- Lower half of a robot's deck housing; it closes the deck from below and holds the forward sensors.
- Datum: x forward from the robot's middle, z from the floor.
- Lid above: meets it at z = 372, x = -200 to 243, 340 mm wide, corners 42 mm.
- Neck below: ends just under z = 326.
- Hangs from four M4 spacers that end at z = 329, at x = 180 and -165, y = ±125.
- Four 20 mm posts pass at x = 58, y = ±38 and x = -72, y = ±104; cables at x = -142.
- Scanner, 130 g, beneath x = 158: four M3 at ±23 mm, lead in the middle.
- Floor sensor inside: two M3 at x = 208, y = ±30. It looks forward and 40° down, 88 mm wide.
- Two ultrasonic pairs in front at y = ±75, z = 360: 16 mm cans, 26 mm apart.
- 2,000 a year.

The floor sensor needs a surface square to its view. A chamfer 14 mm in and 17 mm high faces about 40° downward, and I run it round the whole underside so that the deck looks of a piece. A slot 88 mm long in its front part lets the sensor see out.

The tray is moulded in ABS, 3 mm thick, open upward. The floor lies between z = 326 and 329, so the spacers rest on it and their screws come from below. All holes in the floor point along the mould's opening and cost nothing extra: four of 20.6 mm for the posts, 22 mm for the cables, 14 mm for the scanner's lead, and the small ones for screws.

The ultrasonic cans look forward, across that direction. Two slides form their 16.2 mm holes, each pair in an oval dish 1 mm deep. The side walls have 0.6° of draft, and inside corners are rounded by 1.5 mm.

The part in CadQuery (millimetres):

```python
"""Deck tray."""

from math import atan2, degrees, radians, tan
import cadquery as cq


def pair(x, y):
    return [(x, y), (x, -y)]


def quad(x, y):
    return pair(x, y) + pair(-x, y)


WALL = 3
DRAFT = 0.6
SLOPE = tan(radians(DRAFT))
ROOT_R = 1.5
CLEAR = {2: 2.4, 3: 3.4, 4: 4.5, 5: 5.5, 6: 6.6, 8: 8.4}  # clearance holes
SONAR_D = 16
SONAR_PITCH = 26
SONAR_DISH = (52, 25, 1)
HARNESS = (-142, 0)
HARNESS_D = 22
NECK_POSTS, NECK_POST_D = pair(58, 38) + pair(-72, 104), 20
DECK_X = (-200, 243)
DECK_W = 340
DECK_R = 42
DECK_Z = 326
DECK_CREASE = 372
DECK_CHAMFER = (14, 17)
DECK_SONAR_Y = 75
DECK_SONAR_Z = 360
DECK_DISH_W = 21
SLOT, SLOT_X = (9, 88), 236
LIDAR_X = 158
LIDAR_SCREWS = quad(23, 23)
DECK_SPACERS, FLOOR_EYE_SCREWS = pair(180, 125) + pair(-165, 125), pair(208, 30)


def holes(points, d):
    """Cutters for round holes through the floor."""
    return cq.Workplane("XY", origin=(0, 0, DECK_Z)).pushPoints(points).circle(d / 2).extrude(WALL)


def plan(z, inset):
    """A rounded rectangle, even about the x axis, on a level plane."""
    outline = (
        cq.Sketch()
        .rect(DECK_X[1] - DECK_X[0] - 2 * inset, DECK_W - 2 * inset)
        .vertices()
        .fillet(DECK_R - inset)
    )
    return cq.Workplane("XY", origin=(sum(DECK_X) / 2, 0, z)).placeSketch(outline)


def shifted(points, by):
    """The corners of a line, moved to its left."""
    corners = [cq.Vector(*p) for p in points]
    ways = [(b - a).normalized() for a, b in zip(corners, corners[1:])]
    lefts = [cq.Vector(-w.y, w.x) for w in ways]
    sides = zip(lefts[:1] + lefts, lefts + lefts[-1:])
    return [(p + (a + b) * (by / (1 + a.dot(b)))).toTuple()[:2] for p, (a, b) in zip(corners, sides)]


SONAR_X = DECK_X[1] - (DECK_CREASE - DECK_SONAR_Z) * SLOPE
CHIN_X, CHIN_Z = DECK_X[1] - (DECK_CREASE - DECK_Z - DECK_CHAMFER[1]) * SLOPE, DECK_Z + DECK_CHAMFER[1]


def tray_body(inset=0):
    """The deck's lower half, with a chamfer all round its underside."""
    side = [
        (DECK_X[1] - CHIN_X + DECK_CHAMFER[0] + 10, DECK_Z),
        (DECK_X[1] - CHIN_X + DECK_CHAMFER[0], DECK_Z),
        (DECK_X[1] - CHIN_X, CHIN_Z),
        (0, DECK_CREASE + bool(inset)),
    ]
    (floor_in, floor_z), (chin_in, chin_z), (top_in, top_z) = shifted(side, -inset)[1:]
    chamfer_rise, wall_rise = chin_z - floor_z, top_z - chin_z
    lower = plan(floor_z, floor_in).extrude(
        chamfer_rise, taper=degrees(atan2(chin_in - floor_in, chamfer_rise))
    )
    upper = plan(chin_z, chin_in).extrude(wall_rise, taper=degrees(atan2(top_in - chin_in, wall_rise)))
    body = lower.union(upper)
    if inset:
        body = body.edges().filter(
            lambda e: min(abs(e.Center().z - floor_z), abs(e.Center().z - chin_z)) < 0.01
        ).fillet(ROOT_R)
    return body


# The oval dishes and the two holes for each ultrasonic pair
dish_length, _, dish_depth = SONAR_DISH
sonar_dishes = (
    cq.Workplane("YZ", origin=(SONAR_X - dish_depth, 0, 0))
    .pushPoints([(side * DECK_SONAR_Y, DECK_SONAR_Z) for side in (1, -1)])
    .slot2D(dish_length, DECK_DISH_W)
    .extrude(60, taper=-3)
)
sonar_cans = (
    cq.Workplane("YZ", origin=(SONAR_X - WALL - 0.5, 0, 0))
    .pushPoints(
        [(side * DECK_SONAR_Y + can * SONAR_PITCH / 2, DECK_SONAR_Z) for side in (1, -1) for can in (1, -1)]
    )
    .circle((SONAR_D + 0.2) / 2)
    .extrude(WALL)
)

floor = DECK_Z + WALL
slot = (
    cq.Workplane("XY", origin=(SLOT_X, 0, floor - 1))
    .slot2D(SLOT[1], SLOT[0] - 2, 90)
    .extrude(DECK_CHAMFER[1])
)

tray = (
    tray_body()
    .cut(tray_body(WALL))
    .cut(holes(NECK_POSTS, NECK_POST_D + 0.6))
    .cut(holes(DECK_SPACERS, CLEAR[4]))
    .cut(holes([HARNESS], HARNESS_D))
    .cut(holes([(LIDAR_X, 0)], 14))
    .cut(holes([(LIDAR_X + x, y) for x, y in LIDAR_SCREWS] + FLOOR_EYE_SCREWS, CLEAR[3]))
    .cut(slot)
    .cut(sonar_dishes)
    .cut(sonar_cans)
)

result = tray
```
